A bare silicon solar cell has to be held in the back of a small toy that shakes about 75 times a second. Design what goes between the cell and the floor of its recess.

Measure from the cell's middle, x toward the toy's head and y to its left. The cell is 22 mm along x, 14 mm along y and 0.3 mm thick, and it is brittle. It weighs 0.25 g with its tabs. A metal tab 0.1 mm thick is soldered under it from x 8.7 to 9.7, running inward 4 mm from the right edge. A strip on its face adds 0.1 mm. The recess floor is flat, 25.4 × 15.6 mm, and 1.7 mm below the rim, with 2 mm holes for the tabs at (9.2, ±6.6). Keep everything at least 0.5 mm below that rim.

The cell reaches about 60 °C in the sun; allow for 75 °C. Two hundred thousand are needed each year.

A brittle cell wants even support and some give. Double-sided foam tape offers both and brings its own adhesive, so no glue has to be dosed or cured. It is cut from the roll on a steel-rule die.

At 0.5 mm thick it puts the strip's top at 0.5 + 0.3 + 0.1 = 0.9 mm above the floor, 0.8 mm below the rim. The pad is 18.4 × 13 mm with 1.5 mm corners. It stays 0.5 mm inside the cell's two long edges and its rear edge, so no adhesive shows. Its centre is shifted 1.3 mm back, so it ends at x 7.9, 0.8 mm short of the soldered tab, which would otherwise tilt the cell.

The load is tiny for some 240 mm² of tape. The adhesive has to be a grade that holds at 75 °C.

CAD program (FreeCAD, mm):

```python
"""Cell pad. Foam tape, adhesive on both faces: it holds the brittle cell and supports it evenly, with some give.
The origin is the middle of the pad's lower face, 1.3 mm behind the cell's middle; z = 0 lies on the recess floor."""

import FreeCAD as App
import Part
from FreeCAD import Vector

FOAM_LENGTH = 18.4
FOAM_WIDTH = 13
FOAM_THICK = 0.5
FOAM_CORNER = 1.5

foam = Part.makeBox(FOAM_LENGTH, FOAM_WIDTH, FOAM_THICK, Vector(-FOAM_LENGTH / 2, -FOAM_WIDTH / 2, 0))
corners = [e for e in foam.Edges if abs(e.BoundBox.ZLength - FOAM_THICK) < 0.01]
foam = foam.makeFillet(FOAM_CORNER, corners)

result = foam
Part.show(result)
```
